- What it does: closes the rear end of a rover's frame, holds three controls and supports the back of the upper body.
- Datum: top of the frame's end face, on the centreline, seen from outside.
- The frame is 270 mm wide and 225 mm high, with 1 mm side sheets outside it.
- Controls, all centred 60 mm down: key switch in the middle and main switch 63 mm right, both for 22.3 mm holes; charge socket 65 mm left, for a 20.2 mm hole. Each has a lug on top, for a notch 3.2 wide and 1.8 deep.
- The upper body rests level with the frame's top, on two M6 screws 18 mm out from the frame and 80 mm to each side. Together they carry 110 N.
- A sealed cover lies under the frame, with its lower face 6 mm below it. Water must drip clear of the seal.
- IP54; 100 a year.

Closing the frame and carrying the body can be one piece: a 1.5 mm DC01 sheet folded once, with a 30 mm ledge outward at the top. It is 272 mm wide, so it covers the edges of the side sheets.

Each screw puts 55 N on the ledge, 16.5 mm from the upright wall. That is 0.91 N m, or some 40 MPa if 60 mm of the bend shares it. The threads are M6 clinch nuts in 8.7 mm holes, since 1.5 mm of sheet is too thin to tap.

The sheet is 231 mm high. It hangs 6 mm below the frame, level with the cover's lower face, and so acts as a drip edge past the seal.

The laser cuts the three control holes with their notches, which keep the switches from turning when they are worked.

The model, in CadQuery:

```python
"""Rear panel."""

import cadquery as cq

SHEET, PANEL, BEND_R = 1.5, 1, 1.5
PANEL_HOLE, NOTCH = 22.3, (3.2, 1.8)  # IEC 60947-5-1 cut-out with its key notch
FRAME_X, FRAME_Y, FRAME_LOW, FRAME_TOP = 315, 135, 90, 315
TRAY_T = 2
TRAY_GAP = 4
TRAY_TOP = FRAME_LOW - TRAY_GAP
PANEL_LOW = TRAY_TOP - TRAY_T  # the panels hang past the gasket as a drip edge
LEDGE = 30
SHELL_SCREW_X = 333
SHELL_SCREW_Y = 80
SWITCH_Z, KEY_SWITCH_Y, MAIN_Y, CHARGE_Y, CHARGE_D = 255, 0, -63, 65, 20
SIDES = (1, -1)


def keyed_hole(y, z, d):
    """A panel cut-out with a notch at the top."""
    height = d / 2 + NOTCH[1]
    notch = cq.Workplane("YZ").center(y, z + height / 2).rect(NOTCH[0], height).extrude(SHEET)
    return cq.Workplane("YZ").center(y, z).circle(d / 2).extrude(SHEET).union(notch)


def end_panel(z, openings):
    outer_r = BEND_R + SHEET
    part = (
        cq.Workplane("XZ")
        .moveTo(0, PANEL_LOW - FRAME_TOP)
        .vLineTo(-outer_r)
        .tangentArcPoint((outer_r, outer_r))
        .hLineTo(LEDGE)
        .vLineTo(-SHEET)
        .hLineTo(outer_r)
        .tangentArcPoint((-BEND_R, -BEND_R))
        .vLineTo(PANEL_LOW - FRAME_TOP)
        .close()
        .extrude(FRAME_Y + PANEL, both=True)
    )
    screws = (
        cq.Workplane("XY")
        .pushPoints([(SHELL_SCREW_X - FRAME_X, side * SHELL_SCREW_Y) for side in SIDES])
        .circle(8.7 / 2)
        .extrude(3, both=True)
    )
    part = part.cut(screws)  # M6 clinch nuts
    for y, d in openings:
        part = part.cut(keyed_hole(-y, z - FRAME_TOP, d))
    return part


openings = ((KEY_SWITCH_Y, PANEL_HOLE), (MAIN_Y, PANEL_HOLE), (CHARGE_Y, CHARGE_D + 0.2))

result = end_panel(SWITCH_Z, openings)
```
